Output shaft and last gear of a servo, in one part. Datum: lower end, z up the axis. Stall torque is 2.16 N·m, with a 108 N side pull at z = 16.3.

- Driven by an 11-tooth pinion, module 0.4, shift +0.4, 10.2 mm away, teeth from z = 1.95 to 6.4; ratio 40:11. Above it a 13 mm wheel turns on the same axis, z = 6.4 to 8.8.
- Ball bearings 6 × 12 × 3: one at z = 0 to 3, whose outer ring turns with the gear; one at z = 9.4 to 12.4, whose inner ring does. The gear must lift out by hand.
- Horn: 25-tooth spline, 5.92 outside, 5.3 root, tip at z = 18.2; M3 screw.
- Sensor coupling: hexagon 4.2 across flats, one corner cut off 1.7 from the axis, z = 3.3 to 6.1.
- Fixed stops at ±105°, radius 6.15 to 9.8, from z = 6.4 up to a ceiling at 9.4.
- Chamber radius 8.6. 10,000 a year.

At stall the teeth carry 2.16 / 0.008 = 270 N, which calls for case-hardened steel. Teeth, spline, keyed socket and stop lug on one small part would take many cutting set-ups, so 16MnCr5 is metal-injection moulded, then tapped, hardened and ground on the bearing seats.

The wheel has 40 teeth with a 4 mm face and R0.15 root fillets, since the root is the most stressed place. It is 16.5 over the tips, inside the chamber. The lower bearing sits in the hub, partly under the teeth, which saves height. Its seat is 12.005 and the upper journal 5.995, so both rings slide.

The shoulder is 6.8 across, because the neighbouring wheel passes about 0.3 away. It stops 0.25 short of the upper bearing for end float. The lug is 1.6 wide, opposite the socket's cut corner, and meets the stops over 2.45 mm of height. In the spline, 5.3 over a 3 mm thread, torsion is only about 80 MPa.

CAD program (build123d, mm):

```python
"""Output gear, its lower end at z = 0. CEILING, SPLINE_TIP and LUG_TOP are counted from 3 mm (OUTPUT_Z) below that end."""

import math
from collections import namedtuple
from build123d import *

DRAFT = 0.6
FLOAT = 0.25
BEARING_PLAY = 0.005  # the output gear slides into both its bearings
CEILING = 12.4
STOP_GAP = 0.3
PRESSURE_ANGLE, BACKLASH = 20, 0.015
OUTPUT_BACKLASH = 0.03
Gear = namedtuple("Gear", "module teeth shift backlash", defaults=[BACKLASH])
OUTPUT_WHEEL = Gear(0.4, 40, -0.4, OUTPUT_BACKLASH)
TOOTH_ROOT_R = 0.15  # moulded into the output gear; the other gears take theirs from the hob
OUTPUT_FACE = 4
OUTPUT_Z = 3
SPLINE_D, SPLINE_ROOT_D, SPLINE_TEETH, SPLINE_TIP, SPLINE_L = 5.92, 5.3, 25, 21.2, 5  # 25T standard servo spline
SPLINE_CHAMFER, SPLINE_DRAFT, HORN_SINK_D = 0.45, 0.3, 3.5
HORN_THREAD, HORN_THREAD_L, HORN_DRILL, HORN_DRILL_L = 3, 5.5, 2.5, 6.8  # M3 horn screw
Bearing = namedtuple("Bearing", "bore outside width ring")
BEARING = Bearing(6, 12, 3, 7.7)  # MR126, open, above and below the output gear: 295 N static for 280 at most
HUB_D, HUB_L, TOOTH_CHAMFER = 14.2, 1.85, 0.3  # the hub holds most of the lower bearing below the mesh
SHOULDER_D, RECESS_D, RECESS_L = 6.8, 10.4, 3.3
SOCKET_AF, SOCKET_KEY, SOCKET_L, CORING_D, CORING_L = 4.2, 1.7, 2.9, 2.8, 3.4
LUG_W, LUG_TOP = 1.6, CEILING - FLOAT - STOP_GAP  # stop lug
OUTPUT_L, SHOULDER_L, WHEEL_BACK = SPLINE_TIP - OUTPUT_Z, CEILING - FLOAT - OUTPUT_Z, HUB_L + OUTPUT_FACE
BASE = (Align.CENTER, Align.CENTER, Align.MIN)


def level(z):
    return Plane.XY.offset(z)


def taper(height, angle=DRAFT):
    return abs(height) * math.tan(math.radians(angle))


def polar(r, angle, x=0, y=0):
    return (x + r * math.cos(math.radians(angle)), y + r * math.sin(math.radians(angle)))


def top_edges(part):
    return part.faces().sort_by(Axis.Z)[-1].outer_wire().edges()


def drill_point(d, angle=140):
    return d / 2 / math.tan(math.radians(angle / 2))


def tip_d(gear):
    return gear.module * (gear.teeth + 2 + 2 * gear.shift)


def gear_outline(gear, root_r=0):
    """Involute teeth, the first one on +x."""
    alpha = math.radians(PRESSURE_ANGLE)
    pitch = gear.module * gear.teeth / 2
    base, root, tip = pitch * math.cos(alpha), pitch + gear.module * (gear.shift - 1.25), tip_d(gear) / 2
    thickness = gear.module * (math.pi / 2 + 2 * gear.shift * math.tan(alpha)) - gear.backlash

    def flank(r, side):
        roll = math.acos(min(base / r, 1))
        half = thickness / (2 * pitch) + math.tan(alpha) - alpha - math.tan(roll) + roll
        return polar(r, side * math.degrees(half))

    foot = max(base, root)
    with BuildSketch() as tooth:
        with BuildLine():
            for side in (-1, 1):
                Line(flank(root - 0.1, side), flank(foot, side))
                ThreePointArc(flank(foot, side), flank(0.6 * foot + 0.4 * tip, side), flank(tip, side))
            ThreePointArc(flank(tip, -1), (tip, 0), flank(tip, 1))
            Line(flank(root - 0.1, -1), flank(root - 0.1, 1))
        make_face()
    with BuildSketch() as outline:
        Circle(root)
        with PolarLocations(0, gear.teeth):
            add(tooth.sketch)
        if root_r:
            fillet([v for v in outline.vertices() if math.hypot(v.X, v.Y) < root + root_r / 2], root_r)
    return outline.sketch


def drafted(outline, foot, top, angle=DRAFT, top_r=0):
    """An outline drawn out from z = foot to top; a positive angle narrows it upward."""
    with BuildPart() as prism:
        with BuildSketch(level(foot)):
            add(outline)
        extrude(amount=top - foot)
        draft(prism.faces().filter_by(Plane.XY, reverse=True), level(foot), angle)
        if top_r:
            fillet(top_edges(prism), top_r)
    return prism.part


def output_spline():
    """25 serrations, chamfered at the tip. Their slight draft keeps them between 5.95 and 5.90 across."""
    pitch, foot = 360 / SPLINE_TEETH, OUTPUT_L - SPLINE_L
    tooth = ((SPLINE_ROOT_D, -0.42), (SPLINE_D, -0.14), (SPLINE_D, 0.14), (SPLINE_ROOT_D, 0.42))
    with BuildPart() as spline:
        with BuildSketch(level(foot)):
            Polygon(*[polar(d / 2, (k + share) * pitch) for k in range(SPLINE_TEETH) for d, share in tooth], align=None)
        extrude(amount=SPLINE_L)
        draft(spline.faces().filter_by(Plane.XY, reverse=True), level(foot + SPLINE_L / 2), SPLINE_DRAFT)
        with BuildSketch(Plane.XZ):
            Polygon((SPLINE_D / 2 - SPLINE_CHAMFER, OUTPUT_L), (SPLINE_D / 2 + SPLINE_CHAMFER, OUTPUT_L - 2 * SPLINE_CHAMFER),
                    (SPLINE_D / 2 + SPLINE_CHAMFER, OUTPUT_L), align=None)
        revolve(axis=Axis.Z, mode=Mode.SUBTRACT)
    return spline.part


def keyed_hexagon():
    """One corner is cut off, opposite the stop lug, so that the coupling goes into the output gear one way only."""
    with BuildSketch() as hexagon:
        RegularPolygon(SOCKET_AF / 2, 6, major_radius=False)
        with Locations((SOCKET_KEY, 0)):
            Rectangle(SOCKET_AF, SOCKET_AF, align=(Align.MIN, Align.CENTER), mode=Mode.SUBTRACT)
    return hexagon.sketch


def output_socket():
    """Socket for the coupling, and the coring behind it."""
    with BuildPart() as socket:
        add(drafted(keyed_hexagon(), RECESS_L, RECESS_L + SOCKET_L, SPLINE_DRAFT))
        with Locations((0, 0, RECESS_L + SOCKET_L)):
            Cone(CORING_D / 2, CORING_D / 2 - taper(CORING_L, 5), CORING_L, align=BASE)
    return socket.part


def output_wheel():
    """The wheel on its hub, the lower ends of its teeth chamfered, with the shoulder and the stop lug on its back."""
    tip = tip_d(OUTPUT_WHEEL) / 2
    with BuildSketch() as lug:
        Rectangle(tip, LUG_W, align=(Align.MAX, Align.CENTER))
        Circle(tip, mode=Mode.INTERSECT)
    with BuildPart() as part:
        with BuildSketch(level(HUB_L)):
            add(gear_outline(OUTPUT_WHEEL, TOOTH_ROOT_R))
        extrude(amount=OUTPUT_FACE)
        with BuildSketch(Plane.XZ):
            Polygon((tip - TOOTH_CHAMFER, HUB_L), (tip + TOOTH_CHAMFER, HUB_L), (tip + TOOTH_CHAMFER, HUB_L + 2 * TOOTH_CHAMFER), align=None)
        revolve(axis=Axis.Z, mode=Mode.SUBTRACT)
        Cone(HUB_D / 2, HUB_D / 2 + taper(HUB_L), HUB_L, align=BASE)
        add(drafted(lug.sketch, WHEEL_BACK, LUG_TOP - OUTPUT_Z))
        with Locations((0, 0, WHEEL_BACK)):
            Cone(SHOULDER_D / 2 + taper(SHOULDER_L - WHEEL_BACK), SHOULDER_D / 2, SHOULDER_L - WHEEL_BACK, align=BASE)
    return part.part


journal, seat = (BEARING.bore - BEARING_PLAY) / 2, (BEARING.outside + BEARING_PLAY) / 2
with BuildPart() as gear:
    add(output_wheel())
    # journal of the upper bearing
    with Locations((0, 0, SHOULDER_L)):
        Cylinder(journal, OUTPUT_L - SPLINE_L - SHOULDER_L, align=BASE)
    add(output_spline())
    # seat of the lower bearing, relieved over its inner ring
    with BuildSketch(Plane.XZ):
        Polygon((0, 0), (seat + 0.2, 0), (seat, 0.2), (seat, BEARING.width), (RECESS_D / 2, BEARING.width),
                (RECESS_D / 2, RECESS_L), (0, RECESS_L), align=None)
    revolve(axis=Axis.Z, mode=Mode.SUBTRACT)
    add(output_socket(), mode=Mode.SUBTRACT)
    # countersunk M3 thread for the horn screw
    end, thread, sink = OUTPUT_L - HORN_DRILL_L, OUTPUT_L - HORN_THREAD_L, OUTPUT_L - (HORN_SINK_D - HORN_THREAD) / 2
    with BuildSketch(Plane.XZ):
        Polygon((0, end - drill_point(HORN_DRILL, 118)), (HORN_DRILL / 2, end), (HORN_DRILL / 2, thread), (HORN_THREAD / 2, thread),
                (HORN_THREAD / 2, sink), (HORN_SINK_D / 2, OUTPUT_L), (0, OUTPUT_L), align=None)
    revolve(axis=Axis.Z, mode=Mode.SUBTRACT)

result = gear.part
```
